Two folding blades sit on each motor of a drone, between a lower hub and an upper strap. This brief is for the hub; 800 a year.

- Motor: flat face with a central head 10 mm across and 2 mm high, and four M3 threads on an 18 mm circle. Two of these screws also hold the strap, through holes 9 mm each side of centre, in line with the blades.
- Blades pivot 22 mm from the shaft on M4 screws that come down through the strap, each in a 6 mm sleeve.
- Blade root: 18 mm round, 7 mm thick, with a 0.5 mm shim above and below. It must never be clamped solid: leave 0.25 mm for scatter and swelling.
- A disc spring, 12.5 mm across, takes up that play from below, pressed to 0.6 mm high.
- At 4,600 rpm each blade pulls outward with about 1 kN, shared by hub and strap. Torque is 2.2 N m.
- Wet, with pesticide.

The hub must set the strap's height exactly and hold threads under a fast-changing load. I mill it from 7075-T6 and anodise it. Posts, centre bore and blade threads are cut in one set-up, so the pivots stay true to the shaft.

The plate is 6.5 mm thick, 27 mm wide in the middle and rounded to 9 mm radius at the pivots. Across the centre, less bore and screw holes, 66 mm² remains: 500 N gives under 8 MPa.

Two 7 mm posts stand round the strap's screws. Root and shims make 8 mm, so the posts are 8.25 mm high. They end 0.5 mm short of the blades' round roots. At each pivot a seat, 13 mm across and 0.35 mm deep, adds to the 0.25 mm of play to give the spring its 0.6 mm.

The 10 mm bore centres on the motor's head.

The model, in CadQuery:

```python
"""Prop hub."""

import math
import cadquery as cq

M3_CLEAR = 3.4
SHAFT_HEAD_D = 10
HUB_T, HUB_R, HUB_SCREW_R, HUB_POST_D, HUB_GAP = 6.5, 13.5, 9, 7, 8.25
DISC_SEAT_D = 13
DISC_SEAT = 0.35
PIVOT_R = 22
LUG_R = 9


def polar(radius, angle, about=(0, 0)):
    return about[0] + radius * math.cos(math.radians(angle)), about[1] + radius * math.sin(math.radians(angle))


HUB_SCREWS = [polar(HUB_SCREW_R, a) for a in (0, 180, 90, 270)]
PIVOTS = [(PIVOT_R, 0), (-PIVOT_R, 0)]

# Three circles and their common tangents.
spread = math.degrees(math.acos((HUB_R - LUG_R) / PIVOT_R))
right, left = PIVOTS
bottom = cq.Workplane("XY")
top = cq.Workplane("XY", origin=(0, 0, HUB_T))

hub = (
    cq.Workplane("XY")
    .moveTo(*polar(HUB_R, spread))
    .threePointArc((0, HUB_R), polar(HUB_R, 180 - spread))
    .lineTo(*polar(LUG_R, 180 - spread, left))
    .threePointArc((-PIVOT_R - LUG_R, 0), polar(LUG_R, 180 + spread, left))
    .lineTo(*polar(HUB_R, 180 + spread))
    .threePointArc((0, -HUB_R), polar(HUB_R, -spread))
    .lineTo(*polar(LUG_R, -spread, right))
    .threePointArc((PIVOT_R + LUG_R, 0), polar(LUG_R, spread, right))
    .close()
    .extrude(HUB_T)
    .copyWorkplane(top)
    .pushPoints(HUB_SCREWS[:2])
    .circle(HUB_POST_D / 2)
    .extrude(HUB_GAP)
    .copyWorkplane(bottom)
    .circle(SHAFT_HEAD_D / 2)
    .cutBlind(HUB_T + HUB_GAP)
    .copyWorkplane(bottom)
    .pushPoints(HUB_SCREWS)
    .circle(M3_CLEAR / 2)
    .cutBlind(HUB_T + HUB_GAP)
    .copyWorkplane(top)
    .pushPoints(PIVOTS)
    .cboreHole(4, DISC_SEAT_D, DISC_SEAT)
)

result = hub
```
